Staff reach into a robot's compartment just below a turning door pinion. Design the guard that keeps their fingers off it.

The datum is the pinion's running axis on the underside of a 4 mm aluminium plate; x points outward to the rack and y along it. The pinion is 40 mm over its tips and reaches 24 mm below the plate. It also moves to (−7, 0.5) when released by hand, and to (−9.1, 7.7) when lifted out through a 43 mm hole in the plate centred there. The drive's mounting plate covers this hole from above.

The door turns about an axis 174 mm away at −x. Its rack's tooth tips run at radius 190 from that axis, and a fixed track, 10 mm thick under the plate, begins at 186. With the door fully open the rack ends at y = −14, and fingers can come in past its end. The rack's upper face lies 17 mm below the plate, 1 mm lower than that of the pinion's teeth, and can rise 1 mm with the door's play. From radius 197 outward the door's arc fills the room between rack and track. The compartment's roof lies 30 mm below the plate, and from radius 184 outward a ledge over it lies 27 mm below. The plate is free for 45 mm each way along y. Loads are a hand's touch only. 200 a year.

A short open tube round the pinion guards all but the rack's side, since the plate and the drive's mounting plate close its top and the compartment's roof lies close below. At 26 mm high it covers the pinion by 2 mm and leaves 4 mm to the roof, too little for a finger, and 1 mm to the ledge.

The bore has to clear the pinion in all three places. I centre it at (−5, 3.5), about midway between running and removal. The farthest place is then 6.1 mm off centre, so 20 + 6.1 = 26.1 mm is needed, and a 27 mm radius clears it.

Toward the rack the tube is cut away in steps about the door's axis. Beside the track it ends at a 185 mm radius, 1 mm short of it. With that radius all the way down, about 7 mm would stay open between the tube's edge and the rack's end when the door is fully open, and a fingertip could touch the pinion's teeth there. So the tube runs out to a 189 mm radius from 11 mm below the plate downward, and between 11 and 15 mm, over the rack, on to 195 mm. Without that second step a hole of 7 x 8 mm would stay open above the rack's end, onto the top of the teeth. This clears the track, the tooth tips and the risen rack by 1 mm and the arc by 2 mm, and leaves gaps of 2 to 3 mm at the rack's end. The two tips over the rack are cut off 24 mm apart, where they are still over 1 mm thick; further on they would taper to a knife edge.

Two flat feet carry M3 screws 68 mm apart, beyond the plate's hole. Walls and feet are 2 mm. Powder-printed PA12 makes the odd cut without a tool, and touch loads ask no more.

CAD program (CadQuery, mm):

```python
"""Pinion shroud. It keeps fingers from the pinion above the compartment, and is open toward the rack.
z = 0 is the plate's underside, and z points down."""

import cadquery as cq

FLANGE_T = 2
TRACK_IN, TRACK_T = 186, 10
ARC_IN, ARC_T = 197, 6
MODULE = 2
RING_TEETH = 192
PINION_TEETH = 18
SHROUD_AT, SHROUD_R, SHROUD_H, SHROUD_SCREW = (-5, 3.5), 27, 26, 34
SHROUD_MOUTH = 24  # between the tips over the rack
PINION_R = MODULE * (RING_TEETH - PINION_TEETH) / 2
RACK_TIP_R = MODULE * (RING_TEETH / 2 - 1)
CLEAR = {3: 3.4, 4: 4.5, 5: 5.5, 6: 6.6, 8: 8.5, 10: 10.5}  # clearance holes
SIDES = (-1, 1)

SHROUD_HOLES = [(SHROUD_AT[0], SHROUD_AT[1] + side * SHROUD_SCREW) for side in SIDES]

# How far the tube may reach from the door's axis: beside the track, beside the rack's teeth, and between track and risen rack
reach = cq.Workplane("XY")
for radius, start, end in ((TRACK_IN - 1, 0, SHROUD_H), (RACK_TIP_R - 1, TRACK_T + 1, SHROUD_H), (ARC_IN - 2, TRACK_T + 1, TRACK_T + ARC_T - 1)):
    reach = reach.union(cq.Workplane("XY", origin=(-PINION_R, 0, start)).circle(radius).extrude(end - start))

plane = cq.Plane(origin=(*SHROUD_AT, 0))
shroud = (
    cq.Workplane(plane)
    .slot2D(2 * SHROUD_SCREW + 10, 10, 90)
    .extrude(FLANGE_T)
    .union(cq.Workplane(plane).circle(SHROUD_R + FLANGE_T).extrude(SHROUD_H))
    .cut(cq.Workplane(plane).circle(SHROUD_R).extrude(SHROUD_H))
    .cut(cq.Workplane(plane).box(2 * SHROUD_R, SHROUD_MOUTH, SHROUD_H, centered=(False, True, False)))
    .intersect(reach)
    .cut(cq.Workplane("XY").pushPoints(SHROUD_HOLES).circle(CLEAR[3] / 2).extrude(FLANGE_T))
)

result = shroud
```
